The main coil of a suspension fork pushes down on a rod. A seat is needed between them. Heights are from the top of the rod's head.

- Rod: head 21 mm across, with a 10 mm tip standing 10 mm above it. The head's edge and the corner at the tip's foot are rounded to 0.2 mm.
- Coil: 26 mm outside, 4.5 mm wire, ground end, resting at height 4 mm. The seat must centre it.
- A thin polyethylene liner with a 27.2 mm bore surrounds coil and seat. Nothing sharp may rub on it.
- The coil turns slightly as it is squeezed.
- Load: up to 1,067 N, repeated at every bump.
- Greased, from frost to summer heat.
- The seat is dropped in from above with the rod.
- Yearly need: 30,000.

Acetal slides well on steel, holds its size in damp and moulds cheaply, so the seat is one injection moulding.

The flange is 26.6 mm across and 4 mm thick. It carries the coil's end and leaves 0.3 mm a side to the liner. A spigot of 16.6 mm fits the coil's 17 mm inside and rises 8 mm, tapering so that the coil drops over it. The bore is 10.4 mm at the bottom and narrows slightly by its draft. It is loose enough on the tip for the seat to turn with the coil.

On the rod's head the bearing area is about 230 mm², so 1,067 N gives 4.6 MPa.

The gate lies on a flat, 12.5 mm from the axis. Its stub then starts 1.1 mm from the liner instead of 0.3 mm. A 0.5 mm chamfer underneath clears the corner at the rod's head.

The part in OpenSCAD (millimetres):

```openscad
// Spring seat.

$fn = 96;

ROD_D = 10;
COIL_D = 26;
COIL_WIRE = 4.5;
SEAT_D = 26.6;
SEAT_T = 4;
SEAT_SPIGOT = 8;
GATE_X = SEAT_D / 2 - 0.8;  // the seat is gated on a flat, so that the vestige stays off the liner
CHAMFER = 0.5;
eps = 0.01;

// Where a wall that starts at x stands after it has risen by height, leaning inward by its draft.
function drafted(x, height, draft) = x - height * tan(draft);

rim_r = SEAT_D / 2;
spigot_r = (COIL_D - 2 * COIL_WIRE - 0.4) / 2;
bore_r = (ROD_D + 0.4) / 2;
top = SEAT_T + SEAT_SPIGOT;

// flange, spigot and bore in one section, with the chamfers of the underside
module seat() {
    rotate_extrude()
        polygon([
            [bore_r + CHAMFER, 0],
            [rim_r - CHAMFER, 0],
            [drafted(rim_r, CHAMFER, 1), CHAMFER],
            [drafted(rim_r, SEAT_T, 1), SEAT_T],
            [spigot_r, SEAT_T],
            [drafted(spigot_r, SEAT_SPIGOT, 3), top],
            [drafted(bore_r, top, 0.6), top],
            [drafted(bore_r, CHAMFER, 0.6), CHAMFER]
        ]);
}

// the flat for the gate, drafted and chamfered like the rim
module gate_flat() {
    rotate([90, 0, 0])
        linear_extrude(height = 2 * SEAT_D, center = true)
            polygon([
                [GATE_X - CHAMFER, 0],
                [GATE_X - CHAMFER, -eps],
                [SEAT_D, -eps],
                [SEAT_D, SEAT_T + eps],
                [drafted(GATE_X, SEAT_T, 1), SEAT_T + eps],
                [drafted(GATE_X, SEAT_T, 1), SEAT_T],
                [drafted(GATE_X, CHAMFER, 1), CHAMFER]
            ]);
}

difference() {
    seat();
    gate_flat();
}
```
